The front cranks of our robot's lift are driven and the rear ones must follow. Couplers tie them together, working in pairs, one on each face of the cranks' arms. Design one that fits all four places (4,000 a year).

It joins two parallel 20 mm pins, 200 mm apart. Each end turns on a bought lined bush, 23 mm outside, with 10 mm of length in the coupler and a 1.5 mm flange toward the crank. Along the pin there is room for 10 mm of coupler plus that flange.

The load is a pull of up to 5.1 kN, provided both couplers of a pair share it evenly. The ends turn through 26° while the coupler stays level. The chassis floor lies 28 mm below the line between the pins. It runs in a dusty warehouse and gets no upkeep.

A straight pull between two pins asks for a flat bar with two eyes. I cut it from 10 mm S355 plate by laser and zinc plate it.

The eyes have a radius of 17 mm, which clears the floor by 11 mm and leaves 5.5 mm of wall round each 23 mm bore. There the stress is 5,100 N / (2 × 5.5 × 10 mm²) = 46 MPa. Between the eyes a waist of 16 mm is enough, at 32 MPa, and 15 mm radii blend it into them.

Strength isn't the hard part; equal length is. If one coupler of a pair is shorter, it takes the pull alone and tilts the pin. So both seats are bored to H7 in one set-up, placed within 0.03 mm, rather than left as the laser cuts them.

The part in FreeCAD (millimetres):

```python
"""Coupler."""

import math

import FreeCAD as App
import Part
from FreeCAD import Vector

EYE_R = 17
PIVOT_X = 100
PIN_D = 20
BUSH_WALL = 1.5
PLATE_10 = 10
length = 2 * PIVOT_X
width = 16
thick = PLATE_10
neck_r = 15

# neck fillet at the upper left, tangent to the eye and to the side of the bar
neck_y = width / 2 + neck_r
neck_x = math.sqrt((EYE_R + neck_r) ** 2 - neck_y ** 2)
centre = Vector(neck_x, neck_y, 0)
on_eye = centre * (EYE_R / (EYE_R + neck_r))
on_side = Vector(neck_x, width / 2, 0)
on_neck = centre + ((on_eye + on_side) * 0.5 - centre).normalize() * neck_r


def corner(p, right, low):
    """Point p of the upper left neck, carried to another corner of the link."""
    x = length - p.x if right else p.x
    y = -p.y if low else p.y
    return Vector(x, y, -thick / 2)


def neck(right, low):
    return Part.Arc(
        corner(on_eye, right, low),
        corner(on_neck, right, low),
        corner(on_side, right, low),
    ).toShape()


def eye(right):
    return Part.Arc(
        corner(on_eye, right, True),
        corner(Vector(-EYE_R, 0, 0), right, False),
        corner(on_eye, right, False),
    ).toShape()


def side(low):
    return Part.LineSegment(
        corner(on_side, False, low), corner(on_side, True, low)
    ).toShape()


outline = Part.Wire([
    eye(False),
    neck(False, False),
    side(False),
    neck(True, False),
    eye(True),
    neck(True, True),
    side(True),
    neck(False, True),
])
link = Part.Face(outline).extrude(Vector(0, 0, thick))

for x in (0, length):
    link = link.cut(
        Part.makeCylinder(PIN_D / 2 + BUSH_WALL, thick + 2, Vector(x, 0, -thick / 2 - 1))
    )

result = link
Part.show(result)
```
